Needed: 1.2 million small shafts a year, each carrying one rotor of a toy drone.

Heights are in mm from the arm's top face, up positive. Two oiled bronze bushes, already fitted in the arm, have 1.52 bores and fill -6.0 to -3.6 and -0.5 to 1.9. The shaft is pushed through both. A plastic gear then sits below them, from -6.02 down to about -10.2, and the stem of a plastic rotor hub above, from 1.95 to 5.6. Both must stay put without glue, and their bores will be moulded to suit your shaft. The tip of a screw in the hub comes down to 6.3, and the arm's floor is at -12.3.

The rotor turns at about 7,000 rpm and lifts with 0.39 N. Torque reaches 5.5 mN m when a blade is blocked. Gardens are damp at times, and nobody will oil it.

The difficulty is that the ends must grip plastic, yet pass through the bushes without scratching them. So the ends are thinner than the journal: 1.40 mm over the knurl's crests against 1.48 mm, for a length of 2.6 mm each.

The journal runs in the 1.52 mm bores with 0.04 mm of play. It continues a little way into gear and hub, where the plain steel centres them while the knurl carries the torque.

At this volume I cut the shaft from wire and head it: one blow reduces both ends, which are then knurled. Heading alone does not hold the journal to the hundredth of a millimetre that its running fit and the centring of gear and hub ask for. So it is left about 0.03 mm thicker and centreless ground to 1.48 mm; the thinner ends pass the wheel untouched. Stainless steel 304 needs no plating. Strength is ample: even on a 1.3 mm core, 5.5 mN m gives 16 x 5.5/(3.14 x 1.3³) = 13 MPa in torsion.

It is 16 mm long, from -10.4 to 5.6. Both ends are alike, with 0.15 mm chamfers, so it can be fed either way round.

CAD program (CadQuery, mm):

```python
"""Rotor shaft. Here z = 0 is its lower end, which lies 10.4 below the arm's top face."""

import cadquery as cq

SHAFT_D, SHAFT_L, SHAFT_KNURL, SHAFT_CHAMFER = 1.48, 16, 2.6, 0.15
KNURL_D = 1.4


def shaft_profile(end_d):
    """The shaft's outline (r, z) with both ends of that diameter; it is the same either way round."""
    half = [(0, 0), (end_d / 2 - SHAFT_CHAMFER, 0), (end_d / 2, SHAFT_CHAMFER), (end_d / 2, SHAFT_KNURL), (SHAFT_D / 2, SHAFT_KNURL + SHAFT_CHAMFER)]
    return half + [(r, SHAFT_L - z) for r, z in reversed(half)]


# the knurls are drawn plain, over their crests
shaft = cq.Workplane("XZ").polyline(shaft_profile(KNURL_D)).close().revolve(360, (0, 0), (0, 1))

result = shaft
```
